A resolver's stator is turned by hand until its zero agrees with the motor's magnets, and must then stay put. Three of these hold it, each under one M3 screw.

- The stator's collar is 55 mm across and 4 mm thick, and lies on a flat aluminium face.
- Above the collar the stator's body is 50 mm across.
- The M3 threads are in the same aluminium face, on a 61 mm circle.
- The screw's head is 5.5 mm across.
- With the screws loose the collar must turn freely; tightening must not turn it.
- Tightening must always press on the collar, whatever its thickness tolerance.
- 30,000 a year; dry, inside a closed housing.

A round clamp needs no aligning and can be parted off the bar complete, so it is turned from free-cutting steel and zinc-plated.

The screw's axis lies 3 mm outside the collar's edge. A head 10.6 mm across therefore laps the collar by 2.3 mm and still stops 0.2 mm short of the stator's body. It is 2.5 mm thick, with a 3.4 mm hole for the screw.

With a head alone, the screw would pull the clamp over sideways. A foot 5.8 mm across reaches down beside the collar and props it. The foot is 3.8 mm long against a 4 mm collar, so the head always bears on the collar first and the foot meets the face only as the clamp tips. About half the screw's force then goes into the collar. Its radius of 2.9 mm leaves 0.1 mm to the collar's edge when the clamp is centred on its screw, and a loose clamp that touches the collar gives way, so the stator can still be turned.

CAD program (CadQuery, mm):

```python
"""Resolver clamp. Its head bears on the resolver's collar, at z = 0; its foot stops short of the aluminium face under the collar, and props it as the screw draws it down."""

import cadquery as cq

M3_CLEAR = 3.4
COLLAR_T = 4
CLAMP_D, CLAMP_T, CLAMP_FOOT_D, CLAMP_FOOT = 10.6, 2.5, 5.8, COLLAR_T - 0.2

clamp = (
    cq.Workplane("XY")
    .circle(CLAMP_D / 2)
    .extrude(CLAMP_T)
    .union(
        cq.Workplane("XY")
        .circle(CLAMP_FOOT_D / 2)
        .extrude(-CLAMP_FOOT)
        .faces("<Z")
        .edges()
        .chamfer(0.2)
    )
    .faces(">Z")
    .workplane(origin=(0, 0, CLAMP_T))
    .hole(M3_CLEAR)
)

result = clamp
```
